- Turning base of a hand-turned teaching arm; it carries the column's two side plates. Heights are from the bench, x is measured back from the turning axis.
- Below: a fixed post 30 mm across, top at 21.6 mm, and a thrust washer 40.4 mm across with its top at 9.6 mm.
- From 13.8 mm up, the post is cut back to a radius of 10.2 mm over the front 220°. The turret must stop against the ends of that gap after 90° each way.
- Above: a fixed cap 40.4 mm across, underside at 25.1 mm. A wave spring 1.9 mm high and a 2 mm washer lie under it and press down with 70 N.
- Side plates: inner faces 50.4 mm apart, lower edge at 26.5 mm, 61.5 mm wide. M6 screws at x = ±12.3, height 36 mm, reach 17 mm inward.
- A tube passes above 46 mm.
- Loads: 1.6 N m of tipping, 1.9 N m at the stop.
- 150 a year.

The plates want a flat-sided block and the post wants a round bearing, so I stack the two: a block 61.5 by 50.4 mm on a skirt 49.5 mm across, which passes between the plates. It is a PETG print, made upright, with supports under the block's corners and the stop lug.

The 30.3 mm bore is 11.6 mm long, and the post fills it all round over the lowest 4.2 mm. Above it a 41 mm recess leaves a ledge at 21.2 mm, which is the cap's underside less spring and washer.

For the stop, a lug 40° wide and 7 mm high reaches in to a radius of 10.5 mm. The 1.9 N m act at about 12.8 mm, so 149 N press on 31 mm², or 5 MPa.

The side screws meet a wall that thins to about 6.5 mm beside the recess. That is short for a thread in plastic, so 8 mm holes take M6 brass inserts. The front of the block has a notch 18 mm wide and 9 mm deep.

The model, in CadQuery:

```python
"""Turret."""

import math

import cadquery as cq

SCREW_LONG = 20
LEAD = 0.5                      # lead-in of bores and sockets
PLATE_T = 3
OUTER_Y = 25.2                  # inner faces of the column's side plates
RUN_PLAY = 0.3                  # on the diameter of what turns
FOOT_H = 7.6
POST_D, POST_TOP = 30, 21.6
TURRET_INSERT_D = 8
THRUST_T = 2
SKIRT_D = 49.5
SKIRT_Z = FOOT_H + THRUST_T
BLOCK_L, BLOCK_Z, BLOCK_TOP, BLOCK_CHAMFER = 61.5, 28.6, 44, 2
RECESS_D = 41
SWIVEL_PLAY = 0.4                           # from the ledge up to the post's top
LEDGE_Z = POST_TOP - SWIVEL_PLAY
NOTCH_W, NOTCH_DEPTH = 18, 9
LUG_R, LUG_ANGLE, LUG_H = 10.5, 40, 7       # stop lug in the skirt and its track in the post, strong enough for 7 N m
TURRET_SCREWS = [(-12.3, 36), (12.3, 36)]   # their tips stand into the recess


def sector(plane, r0, r1, angle):
    """A ring sector about -x, the side to which the arm leans."""
    a = math.radians(angle / 2)
    c, s = math.cos(a), math.sin(a)
    return (
        plane.moveTo(-r0 * c, r0 * s)
        .lineTo(-r1 * c, r1 * s)
        .threePointArc((-r1, 0), (-r1 * c, -r1 * s))
        .lineTo(-r0 * c, -r0 * s)
        .threePointArc((-r0, 0), (-r0 * c, r0 * s))
        .close()
    )


skirt = (
    cq.Workplane("XY", origin=(0, 0, SKIRT_Z))
    .circle(SKIRT_D / 2)
    .extrude(BLOCK_Z - SKIRT_Z)
)
recess = (
    cq.Workplane("XY", origin=(0, 0, LEDGE_Z))
    .circle(RECESS_D / 2)
    .extrude(BLOCK_TOP)
)
bore = (
    cq.Workplane("XY", origin=(0, 0, SKIRT_Z))
    .circle((POST_D + RUN_PLAY) / 2)
    .extrude(BLOCK_TOP)
)

turret = (
    cq.Workplane("XY", origin=(0, 0, BLOCK_Z))
    .box(BLOCK_L, 2 * OUTER_Y, BLOCK_TOP - BLOCK_Z, centered=(True, True, False))
    .edges("|Z")
    .chamfer(BLOCK_CHAMFER)
    .union(skirt)
    .cut(recess)
    .cut(bore)
    .faces("<Z")
    .edges(cq.selectors.RadiusNthSelector(0))
    .chamfer(LEAD)
)

# stop lug
lug_plane = cq.Workplane("XY", origin=(0, 0, LEDGE_Z))
turret = turret.union(sector(lug_plane, LUG_R, RECESS_D / 2, LUG_ANGLE).extrude(-LUG_H))

notch = (
    cq.Workplane("XY", origin=(-BLOCK_L / 2, 0, BLOCK_TOP - NOTCH_DEPTH))
    .box(BLOCK_L, NOTCH_W, NOTCH_DEPTH, centered=(True, True, False))
)
turret = turret.cut(notch)

for side in (1, -1):
    inserts = (
        cq.Workplane("XZ", origin=(0, side * OUTER_Y, 0))
        .pushPoints(TURRET_SCREWS)
        .circle(TURRET_INSERT_D / 2)
        .extrude(side * (SCREW_LONG - PLATE_T))
    )
    turret = turret.cut(inserts)

result = turret.faces("<Y or >Y").edges("%CIRCLE").chamfer(LEAD)
```
